- Presses one riding heat sink onto a pluggable module with 4 to 15 N, and lets it rise and tilt.
- x from the cage's front face (rearward negative), y from the port's middle, z from the board.
- Sink base: x -8.5 to -51.1, 18.4 wide; top at z 11.3 with the port empty, 11.8 on the largest module. Its pins fill x -12.4 to -47.2, y ±7.85, up to z 15.25.
- Front anchor: a hook on the roof (z 9.75), 4.4 wide, open to the rear, x -3.6 to -5.2, underside z 10.0.
- Rear anchor: the wall's outer face is at x -53.35. A lance 3.2 wide slopes out and down from it at 24°, from z 8.1 to 6.8.
- Light pipes cross at y ±3.1, underside z 12.7.
- The next clip is 19 away.
- Fitted by hand, without tools, 300,000 a year; -55 to 105 °C.

Pins fill the middle, so the spring becomes a frame round them. It is stainless 301, 0.2 mm thick, from a progressive die.

The frame's top is at z 12.1: 0.6 mm of travel for the sink below it, and 0.6 mm for its own bowing under the light pipes. Along the sides, where no pipe passes, the rails turn up to z 13.4 for stiffness. At 18.8 mm wide it clears the next clip by 0.2 mm.

At each end a finger 3.4 mm wide presses the sink's base on its centre line and twists the bar that carries it, so the sink can tilt. The fingers are formed 0.55 mm lower than they sit. That preload holds an empty port's sink down, and with the largest module's 0.5 mm of lift, at an estimated 6 N/mm, gives about 6.3 N.

In front, a toe slides under the hook. Behind, a windowed hasp snaps over the lance, and the window's lower edge wedges against its slope without slack.

The part in CadQuery (millimetres):

```python
"""Clip. Spring frame round the sink's pins, with a toe in front and a hasp behind. Each end bar is a torsion spring
for the finger at its middle; gussets lead the twist into the turned-up rails."""

from math import radians, tan
import cadquery as cq

ROOF = 9.75
T = 0.25
LATCH_TIP = -12.8
STOP_X = LATCH_TIP - 29.9
REAR_IN = STOP_X - 10.4
REAR_OUT = REAR_IN - T
SLIT = 0.3
HAIR = 0.05
SINK_X = -29.8
BASE_TOP = 11.3
CLIP_T, CLIP_R, CLIP_TOP, CLIP_W = 0.2, 0.8, 12.1, 18.8
CLIP_HALF = SINK_X - REAR_OUT + CLIP_T / 2
RAIL_END, RAIL_IN, RAIL_TOP, CORNER_R = 22, 8.1, 13.4, 0.6
GUSSET_IN, BAR_IN, BAR_SPAN, BAR_R = 19, 21.7, 2.5, 0.9
FINGER_W, FINGER_RUN, FINGER_TIP = 3.4, 1.2, 0.6
FINGER_HEELS, FINGER_SET = {1: 19.2, -1: 18.5}, 0.55  # front and rear place, and preload drawn into the sink
LEG_W, LEG_END = 15.4, 9.95
TOE_W, TOE_X, TOE_SLIT = 4.4, -3.7, 0.4
HOOK_H = 0.5
HASP_W, HASP_END, HASP_ROOT, HASP_LANCE_W, HASP_RISE = 6.4, 6.3, 8.1, 3.2, 24
HASP_CATCH = HASP_ROOT - (CLIP_T + T) / tan(radians(HASP_RISE)) - T / 2 * tan(radians(HASP_RISE / 2))


def about(middle, width):
    return middle - width / 2, middle + width / 2


def box_between(xs, ys, zs):
    return cq.Workplane(origin=(min(xs), min(ys), min(zs))).box(
        abs(xs[1] - xs[0]), abs(ys[1] - ys[0]), abs(zs[1] - zs[0]), centered=False
    )


def bent_strip(points, t, radius):
    """Section of a strip whose middle follows the points, with one inside radius."""
    points = [cq.Vector(*p) for p in points]
    inside = [0] + [radius] * (len(points) - 2) + [0]
    normals = [cq.Vector(0, 0, 1).cross(b - a).normalized() for a, b in zip(points, points[1:])]
    left, right = [], []
    for point, r, before, after in zip(points, inside, normals[:1] + normals, normals + normals[-1:]):
        mitre, turn = (before + after) * (t / 2 / (1 + before.dot(after))), before.cross(after).z
        left.append((point + mitre, r + t if r and turn < 0 else r))
        right.append((point - mitre, r + t if r and turn > 0 else r))
    corners = right + left[::-1]
    section = cq.Sketch().polygon([point for point, _ in corners + corners[:1]])
    for point, r in corners:
        if r:
            section.reset().vertices(cq.selectors.NearestToPointSelector(point.toTuple())).fillet(r)
    return section.reset()


deck, toe = CLIP_TOP - CLIP_T / 2, ROOF + HOOK_H - T - CLIP_T / 2
front, rear, rail = SINK_X + CLIP_HALF, SINK_X - CLIP_HALF, (CLIP_W - CLIP_T) / 2
knee = toe + CLIP_T / 2 + CLIP_R + HAIR

legs = bent_strip([(TOE_X, toe), (front, toe), (front, deck), (rear, deck), (rear, HASP_END)], CLIP_T, CLIP_R)
rails = bent_strip([(-rail, RAIL_TOP), (-rail, deck), (rail, deck), (rail, RAIL_TOP)], CLIP_T, CLIP_R)
clip = (
    cq.Workplane("XZ")
    .placeSketch(legs)
    .extrude(LEG_W / 2, both=True)
    .union(cq.Workplane("YZ", origin=(SINK_X, 0, 0)).placeSketch(rails).extrude(RAIL_END, both=True))
    .edges("|Z")
    .filter(lambda e: abs(e.Center().z - deck) < HAIR)
    .fillet(CORNER_R)
)

bar = cq.Workplane().box(2 * BAR_IN, BAR_SPAN, 2 * CLIP_T).edges("|Z").fillet(BAR_R)
window = (
    cq.Workplane()
    .box(2 * GUSSET_IN, 2 * RAIL_IN, 2 * CLIP_T)
    .edges("|Z")
    .fillet(CORNER_R)
    .union(cq.Workplane().box(2 * (BAR_IN - BAR_R), FINGER_W + BAR_SPAN, 2 * CLIP_T))
    .union(bar.translate((0, (FINGER_W + BAR_SPAN) / 2, 0)))
    .union(bar.translate((0, -(FINGER_W + BAR_SPAN) / 2, 0)))
)
clip = clip.cut(window.translate((SINK_X, 0, deck)))

# Fingers, whose heels press the ends of the sink's base
heel = BASE_TOP + CLIP_T / 2 - FINGER_SET - HAIR
for end, at in FINGER_HEELS.items():
    finger = [(BAR_IN - BAR_R, deck), (at + FINGER_RUN, deck), (at, heel), (at - FINGER_TIP, heel + HAIR)]
    section = bent_strip([(SINK_X + end * u, z) for u, z in finger], CLIP_T, CLIP_R)
    clip = clip.union(cq.Workplane("XZ").placeSketch(section).extrude(FINGER_W / 2, both=True))

# The front leg runs straight down beside the toe, past round-ended reliefs; the rear one narrows to the hasp
for s in (-1, 1):
    clip = (
        clip.cut(box_between((front - CLIP_T, TOE_X), (s * TOE_W / 2, s * LEG_W), (0, knee)))
        .union(box_between(about(front, CLIP_T), (s * (TOE_W / 2 + TOE_SLIT), s * LEG_W / 2), (LEG_END, knee)))
        .cut(box_between(about(rear, T), (s * HASP_W / 2, s * LEG_W), (0, ROOF)))
    )
clip = clip.cut(
    cq.Workplane("YZ", origin=(front, 0, knee))
    .rarray(TOE_W + TOE_SLIT, 1, 2, 1)
    .circle(TOE_SLIT / 2)
    .extrude(CLIP_T / 2, both=True)
)

# The lower edge of the hasp's window wedges behind the rear wall's lance
clip = clip.cut(
    box_between(about(rear, T), about(0, HASP_LANCE_W + 2 * SLIT), (HASP_CATCH, HASP_ROOT + 2 * SLIT))
)

result = clip
```
